Two pedals of a stepper must move in opposite directions. Each pulls a link, and this part joins the links across an upright pivot. Datum: the pivot's axis.

- It is welded round a hub 22 mm in diameter.
- The links are bolted on with M8 bolts, 69 mm to either side. A hardened spacer with a 16 mm flange stands on the top face at each bolt, and the link's ball centre is 10 mm above that face.
- Both links pull forward with up to 1.6 kN each.
- It swings about 17 degrees each way, 1.6 million times in its life.
- The end of a tube 25 mm wide stands in front, as close as 32 mm to the pivot at the same height.
- The pivot stands on a slider. A step of the slider, 30 mm wide, rises 25 mm in front of the pivot, also at the same height, and moves with it.
- Indoors; 20,000 a year.

This is a flat beam loaded in its own plane, so a blanked plate suits it. I choose S355, 6 mm thick and 160 mm long. It tapers from about 39 mm wide at the hub to 20 mm at the tips, as the bending moment does.

At the hub the moment is 1.6 kN x 69 mm = 110 N m. With the 22.2 mm hole taken out, and no help counted from the hub, that gives about 90 MPa.

The links pull 13 mm above the plate's middle, so they also twist each arm with about 21 N m. Where the arm is 25 mm wide, this is about 80 MPa of shear, and it is the reason for the thickness and the stronger steel.

The 8.2 mm bolt holes lie 11 mm from the tips, so the 16 mm flanges sit fully on the plate. Swung to its end, the rocker still clears the slider's step by about 2 mm, and the tube in front by over 9 mm. The step thus leaves little room for a wider plate.

The model, in CadQuery:

```python
"""Rocker."""

import cadquery as cq

ROCKER_ARM = 69
ROCKER_T = 6
ROCKER_MID = 19
ROCKER_END = 11
HUB_D = 22


def rocker_plan():
    tip = ROCKER_ARM + ROCKER_END
    corners = [
        (ROCKER_MID + 1, 0),
        (ROCKER_END - 1, tip),
        (1 - ROCKER_END, tip),
        (-ROCKER_MID - 1, 0),
        (1 - ROCKER_END, -tip),
        (ROCKER_END - 1, -tip),
    ]
    return (
        cq.Sketch()
        .polygon(corners + corners[:1])
        .vertices(">X or <X")
        .fillet(60)
        .reset()
        .vertices(">Y or <Y")
        .fillet(9)
        .reset()
    )


rocker = (
    cq.Workplane("XY")
    .placeSketch(rocker_plan())
    .extrude(ROCKER_T)
    .faces(">Z")
    .workplane(origin=(0, 0, 0))
    .hole(HUB_D + 0.2)
    .faces(">Z")
    .workplane(origin=(0, 0, 0))
    .rarray(1, 2 * ROCKER_ARM, 1, 2)
    .hole(2 * 4.1)
)

result = rocker
```
